This post forms the front right corner of a white-painted bedside cabinet, 585 mm high, in a heated bedroom; it ties the side frame to the front rails and passes up to 600 N down to a plinth glued across the front of its foot. Measured back from the case front, in from the outer side and up from the foot, in mm, it takes a 9 thick panel and rail tongues, 6 in, ending 32 back, with rail shoulders 43 back; a 15 thick shelf, underside 372 up, reaching out to 15.2 in; and two slide supports 45 high with 5 mm corners, centred 130 and 296 up, lying 15.2 to 30 in and starting 19.2 back. Three rails butt against it 30 in, each on two 6 mm dowels 10 and 27 back, at heights 25, 213 and 570; we need 2,000 a year.

The post is long, slim and loaded along its length, so I make it from planed, kiln-dried pine, 43 x 30 mm, with the grain running up. One groove, 12 mm deep and 9.2 wide, runs the full length and takes both panel and tongues, so there is no stopped cut to set.

The shelf gets a housing 15 mm deep across the full width. That is the weakest section: about 537 mm² remains, and 600 N gives 1.1 MPa. The slide supports sit in routed seats 14.8 mm deep, with 5 mm corners to match theirs and 0.2 mm of play at the end, which fixes the slides front to back. The dowel holes are 12 mm deep and stop well short of the painted outside.

I ease the two front edges to 1.5 mm so that paint holds on them, and round the outer edge beside the panel to 3 mm.

The model, in OpenSCAD:

```openscad
// Front right stile. x runs from the case's corner toward the panel, y from the outer face inward.

$fn = 96;
eps = 0.01;

CASE_H = 585;
STILE_W = 43;
STILE_R = 3;
EASE = 1.5;
STILE_T = 30;
RECESS = 6;
PANEL_T = 9;
BOARD_T = 15;  // shelf, bottom and drawer walls
GROOVE_D = 12;
PLAY = 0.2;
CROSS_H = 30;
DIVIDER_H = 16;
// each end reaches past the panel's groove to a routed seat
PACKER_H = 45;
PACKER_R = 5;
PACKER_IN = 24;
PLINTH_H = 55;
WAIST_Z = 371;
WAIST_H = 16;
DOWEL_D = 6;
DOWEL_IN = 12;
RAIL_DOWELS = [10, 27];
PANEL_IN = RECESS + PANEL_T;
PACKER_T = STILE_T - PANEL_IN - PLAY;
SHELF_Z = WAIST_Z + WAIST_H - BOARD_T;
BOTTOM_Z = PLINTH_H - BOARD_T;
CROSS_ZS = [BOTTOM_Z, CASE_H];
OPENING = (WAIST_Z - PLINTH_H - DIVIDER_H) / 2;
DIVIDER_Z = (WAIST_Z + PLINTH_H) / 2;
DRAWER_ZS = [WAIST_Z - OPENING / 2, PLINTH_H + OPENING / 2];

module block(xs, ys, zs) {
    translate([xs[0], ys[0], zs[0]])
        cube([xs[1] - xs[0], ys[1] - ys[0], zs[1] - zs[0]]);
}

module stile_profile() {
    hull() {
        for (y = [EASE, STILE_T - EASE])
            translate([EASE, y]) circle(EASE);
        translate([STILE_W - STILE_R, STILE_R]) circle(STILE_R);
        translate([STILE_W - 1, STILE_T - 1]) square(1);
    }
}

module stile_dowels() {
    heights = concat([for (z = CROSS_ZS) z - CROSS_H / 2], [DIVIDER_Z]);
    for (z = heights, x = RAIL_DOWELS)
        translate([x, z]) circle(d = DOWEL_D);
}

module packer_seats() {
    for (z = DRAWER_ZS)
        translate([STILE_W, z])
            offset(r = PACKER_R) offset(delta = -PACKER_R)
                square([2 * PACKER_IN, PACKER_H + PLAY], center = true);
}

// sinks a profile, drawn in x and z, into the inner face
module inner_face(depth) {
    translate([0, STILE_T + eps, 0])
        rotate([90, 0, 0])
            linear_extrude(depth + eps) children();
}

// housings for the packers
module packers() {
    inner_face(PACKER_T) packer_seats();
    // open into the panel's groove
    inner_face(PACKER_T + eps)
        intersection() {
            packer_seats();
            translate([STILE_W - GROOVE_D, 0]) square([GROOVE_D + eps, CASE_H]);
        }
}

module dowels() {
    inner_face(DOWEL_IN) stile_dowels();
}

module stile() {
    difference() {
        linear_extrude(CASE_H) stile_profile();
        block([STILE_W - GROOVE_D, STILE_W + eps], [RECESS, PANEL_IN + PLAY], [-eps, CASE_H + eps]);
        block([-eps, STILE_W + eps], [PANEL_IN, STILE_T + eps], [SHELF_Z, SHELF_Z + BOARD_T + PLAY]);
        packers();
        dowels();
    }
}

stile();
```
